A plastic ring lamp hangs round a microscope's nose and needs a ring to hold it there. The lamp's top face is the datum; it is 2 mm thick with three 2.8 mm holes on a 28.7 mm radius, for M2.5 x 6 screws from below. The nose is 44.5 mm across and has a groove, 3.4 mm wide and 42 mm across at its floor, centred 5 mm above the datum. A turning grip on the nose begins 10.3 mm above the datum, and a flat wall stands 36 mm from the axis. The user fits, turns and removes the lamp without tools. Working the switch twists it with about 0.7 N m. Each of the 3,000 microscopes a year has one.

Three M3 thumbscrews, 120 degrees apart and 5 mm above the lamp, reach into the nose's groove. They carry the lamp even when slightly slack, and clamp it against turning. The 0.7 N m asks for 33 N of friction at the groove's floor, or about 75 N on each screw at a friction of 0.15, which fingers can give.

The ring is turned from aluminium 6061-T6, so these threads are in metal, and anodised black. Its height of 9.5 mm stays 0.8 mm under the grip, and its 64 mm diameter leaves 4 mm to the wall. The 50.5 mm bore stands 3 mm off the nose, so the thumbscrews centre the lamp.

The wall is 6.75 mm thick, with the M2.5 holes near its middle, set between the thumbscrews. Their threads are 4.8 mm deep for screws that enter 4 mm.

The model, in CadQuery:

```python
"""Lamp collar."""

import cadquery as cq

LAMP_COLLAR_D, LAMP_COLLAR_BORE, LAMP_COLLAR_H, CLAMP_Z = 64, 50.5, 9.5, 5
CLAMP_ANGLES, COLLAR_ANGLES, COLLAR_R = (60, 180, 300), (0, 120, 240), 28.7
PITCH = {2.5: 0.45}

# Ring, with a chamfer at the top of the rim and of the bore
outer, bore = LAMP_COLLAR_D / 2, LAMP_COLLAR_BORE / 2
body = (
    cq.Workplane("XZ")
    .polyline([
        (outer, 0),
        (outer, LAMP_COLLAR_H - 0.5),
        (outer - 0.5, LAMP_COLLAR_H),
        (bore + 0.3, LAMP_COLLAR_H),
        (bore, LAMP_COLLAR_H - 0.3),
        (bore, 0),
    ])
    .close()
    .revolve(360, (0, 0), (0, 1))
)

# M3 clamp holes, radially through the wall
clamp_hole = cq.Workplane("YZ", origin=(0, 0, CLAMP_Z)).circle(3 / 2).extrude(outer + 1)
for angle in CLAMP_ANGLES:
    body = body.cut(clamp_hole.rotate((0, 0, 0), (0, 0, 1), angle))

# M2.5 blind holes from below, with their threads and drill points
tap, thread = 2.5, 4.8
d, depth = tap - PITCH[tap], thread + 2 * PITCH[tap]
collar_hole = (
    cq.Workplane("XZ")
    .polyline([
        (0, -0.5),
        (tap / 2, -0.5),
        (tap / 2, thread),
        (d / 2, thread),
        (d / 2, depth),
        (0, depth + 0.3 * d),
    ])
    .close()
    .revolve(360, (0, 0), (0, 1))
    .translate((COLLAR_R, 0, 0))
)
for angle in COLLAR_ANGLES:
    body = body.cut(collar_hole.rotate((0, 0, 0), (0, 0, 1), angle))

result = body
```
